The hub sits on a servo's output and carries a steering arm that can ride up and turn when a wheel is struck. Datum: end face of the output spline, z up.
- Spline: 20 teeth, 4.8 mm over crests, 4.3 at roots, z -2.8 to 0, with an M2.5 thread inside. Torque 0.196 N m, no slack, removable.
- Fixed case top at z -4.45.
- Arm: 6.6 mm bore, flat underside at z 0.55. Two opposite ridges point down to z -1.8, with helical flanks of 21 mm lead. Round them hangs a skirt, 8.9 mm inside and 10 mm outside; seen along the ridges its lower edge is a V with sides at 30 degrees, rounded to 4.8 mm radius and lowest at z -1.8 too. It turns 30 degrees each way and lifts 1.75 mm.
- A spring presses the arm down with 29 to 43 N.
- A cap lands at z 3.1, with a 4.2 x 0.8 mm pilot. Its screw clamps cap and hub to the spline's end, and must not squeeze the arm.

One moulding can be spline socket, cam and axle at once, and the cam's helical faces then come free with the tool. Glass-filled nylon gives the stiffness that they and the fine splines need.

The cam is an 8.6 mm drum with two notches that match the arm's ridges. It stands 2.4 mm high, so at 1.75 mm of lift the ridges are still engaged. The notches reach to within about 0.2 mm of the hub's underside, so two sloped feet, 0.6 mm deep, thicken the floor beneath them.

A 6.4 mm sleeve rises through the arm's bore to z 3.1, where the cap lands. Clamping force runs through cap, sleeve and a 1.2 mm web to the spline's end, and the arm stays free. The top of the sleeve is bored to 4.4 mm for the cap's pilot.

The socket's grooves are narrowed by only 0.01 mm a flank, for a push fit, with a tapered mouth to find the teeth.

CAD program (build123d, mm):

```python
"""Saver hub. Origin: the middle of the disc's underside, above the feet; the brief's datum, the spline's end, is at z 2.15 here. The cam's valleys lie along Y."""

import math
from build123d import *

UP = (Align.CENTER, Align.CENTER, Align.MIN)
DOWN = (Align.CENTER, Align.CENTER, Align.MAX)
DRAFT = 0.5


def tan(angle):
    return math.tan(math.radians(angle))


def sin(angle):
    return math.sin(math.radians(angle))


def cos(angle):
    return math.cos(math.radians(angle))


COVER_H = 5.5
MIDDLE_H = 11
UPPER_SEAM = COVER_H + MIDDLE_H
DECK_SINK = 0.8
DECK_TOP = UPPER_SEAM - DECK_SINK
END_PLAY = 0.05
THRUST_PAD_H = 0.25
WHEEL_1_T = 0.9
WHEEL_2_T = 0.9
WHEEL_3_T = 1.4
WHEEL_GAP = 0.3
GEAR_1_Z = DECK_TOP + THRUST_PAD_H
WHEEL_2_Z = GEAR_1_Z + WHEEL_1_T + WHEEL_GAP
WHEEL_3_Z = WHEEL_2_Z + WHEEL_2_T + WHEEL_GAP
OUTPUT_Z = WHEEL_3_Z + WHEEL_3_T + WHEEL_GAP
OUTPUT_L = 12
SPLINE_TEETH, SPLINE_D, SPLINE_ROOT, SPLINE_LAND, SPLINE_FLOOR, SPLINE_LEAD = 20, 4.8, 4.3, 0.15, 0.2, 0.3  # 20-tooth micro servo spline
HUB_Z, HUB_D, FOOT_W, FOOT_H, FOOT_SLOPE = 29.9, 10, 4.4, 0.6, 50
VEE_Z, VEE_ANGLE, VEE_R, VEE_GAP = 29.5, 30, 4.8, 0.1  # the V-shaped seam between hub and arm, round the cam
RAMP_D = 8.6
RAMP_Z = 30.1
RAMP_LEAD = 21
SAVER_TURN = 30
SAVER_LIFT = RAMP_LEAD * SAVER_TURN / 360
SLEEVE_D, SLEEVE_BORE, HUB_WEB, SPLINE_GRIP, SAVER_HOLE = 6.4, 4.4, 1.2, 0.01, 2.7
ARM_Z = 32.6
WELL_FLOOR = 0.8
SLEEVE_TOP = ARM_Z + WELL_FLOOR + SAVER_LIFT


def polar(radius, angle):
    return radius * cos(angle), radius * sin(angle)


def serrated(grip=0.0):
    """The output spline, with a gap on +X; grip thins its teeth for the hub's socket, which is a push fit."""
    tip, root, pitch = SPLINE_D / 2, SPLINE_ROOT / 2, 360 / SPLINE_TEETH
    land, foot = math.degrees((SPLINE_LAND / 2 - grip) / tip), pitch / 2 - math.degrees((SPLINE_FLOOR / 2 + grip) / root)
    tooth = ((root, -foot), (tip, -land), (tip, land), (root, foot))
    with BuildSketch(mode=Mode.PRIVATE) as outline:
        Polygon(*[polar(radius, (n + 0.5) * pitch + angle) for n in range(SPLINE_TEETH) for radius, angle in tooth], align=None)
    return outline.sketch


def vee_outline(top):
    """What lies above the V between hub and arm, seen along the arm; the V's apex is the origin."""
    run, rise = VEE_R * sin(VEE_ANGLE), VEE_R * sin(VEE_ANGLE) * tan(VEE_ANGLE)
    reach = HUB_D / 2 + 0.2
    with BuildSketch(mode=Mode.PRIVATE) as outline:
        with BuildLine():
            ThreePointArc((-run, rise), (0, VEE_R / cos(VEE_ANGLE) - VEE_R), (run, rise))
            Polyline((run, rise), (reach, reach * tan(VEE_ANGLE)), (reach, top), (-reach, top), (-reach, reach * tan(VEE_ANGLE)), (-run, rise))
        make_face()
    return outline.sketch


def ramps(diameter, floor, height):
    """The saver's cam: a drum with two notches along Y, whose flanks are helices. Their apex is at floor, and the drum rises height above it."""
    with BuildPart(mode=Mode.PRIVATE) as drum:
        with Locations((0, 0, floor + END_PLAY)):
            Cone(diameter / 2, diameter / 2 - height * tan(DRAFT), height - END_PLAY, align=UP)
        for middle in (90, 270):
            for step in range(6):
                rise = END_PLAY / 2 + step * height / 5
                spread = 360 * rise / RAMP_LEAD
                with BuildSketch(Plane.XY.offset(floor + rise)):
                    Polygon(polar(diameter / 4, middle - spread), polar(diameter, middle - spread), polar(diameter, middle + spread), polar(diameter / 4, middle + spread), align=None)
            loft(mode=Mode.SUBTRACT)
    return drum.part


def bore(diameter, depth, draft=DRAFT, lead=0.0, down=False):
    """Cuts a cored hole at each current location: diameter at the mouth, with draft and a lead-in."""
    turn = (180, 0, 0) if down else (0, 0, 0)
    if draft:
        Cone(diameter / 2, diameter / 2 - depth * tan(draft), depth, rotation=turn, align=UP, mode=Mode.SUBTRACT)
    else:
        Cylinder(diameter / 2, depth, rotation=turn, align=UP, mode=Mode.SUBTRACT)
    if lead:
        Cone(diameter / 2 + lead, diameter / 2 - lead / 2, 1.5 * lead, rotation=turn, align=UP, mode=Mode.SUBTRACT)


peak = ARM_Z - HUB_Z
socket = OUTPUT_Z + OUTPUT_L - HUB_Z
with BuildPart() as hub:
    Cone(HUB_D / 2, HUB_D / 2 - peak * tan(DRAFT), peak, align=UP)
    with BuildSketch(Plane.XZ):
        with Locations((0, VEE_Z - VEE_GAP - HUB_Z)):
            add(vee_outline(peak + 1))
    extrude(amount=HUB_D, both=True, mode=Mode.SUBTRACT)
    # The ramps that carry the arm
    add(ramps(RAMP_D, RAMP_Z - HUB_Z, ARM_Z - VEE_GAP - RAMP_Z))
    # Feet with sloping sides under the two valleys
    with BuildPart():
        with BuildSketch(Plane.XZ):
            Trapezoid(FOOT_W, FOOT_H, FOOT_SLOPE, rotation=180, align=(Align.CENTER, Align.MIN))
        extrude(amount=HUB_D, both=True)
        Cylinder(HUB_D / 2, FOOT_H, align=DOWN, mode=Mode.INTERSECT)
    Cylinder(SLEEVE_D / 2, FOOT_H, align=DOWN)
    # Sleeve on which the arm turns, spline socket and seat of the cap
    sleeve = SLEEVE_TOP - HUB_Z
    Cone(SLEEVE_D / 2, SLEEVE_D / 2 - sleeve * tan(DRAFT), sleeve, align=UP)
    chamfer(hub.edges().sort_by(Axis.Z)[-1], 0.15)
    with BuildSketch(Plane.XY.offset(-FOOT_H)):
        add(serrated(SPLINE_GRIP))
    extrude(amount=socket + FOOT_H, mode=Mode.SUBTRACT)
    with Locations((0, 0, -FOOT_H)):
        bore(SPLINE_ROOT, SPLINE_LEAD, draft=0, lead=2 * SPLINE_LEAD - 0.2)
    with Locations((0, 0, sleeve)):
        bore(SLEEVE_BORE, sleeve - socket - HUB_WEB, draft=0, down=True)
        bore(SAVER_HOLE, sleeve - socket, draft=0, down=True)

result = hub.part
```
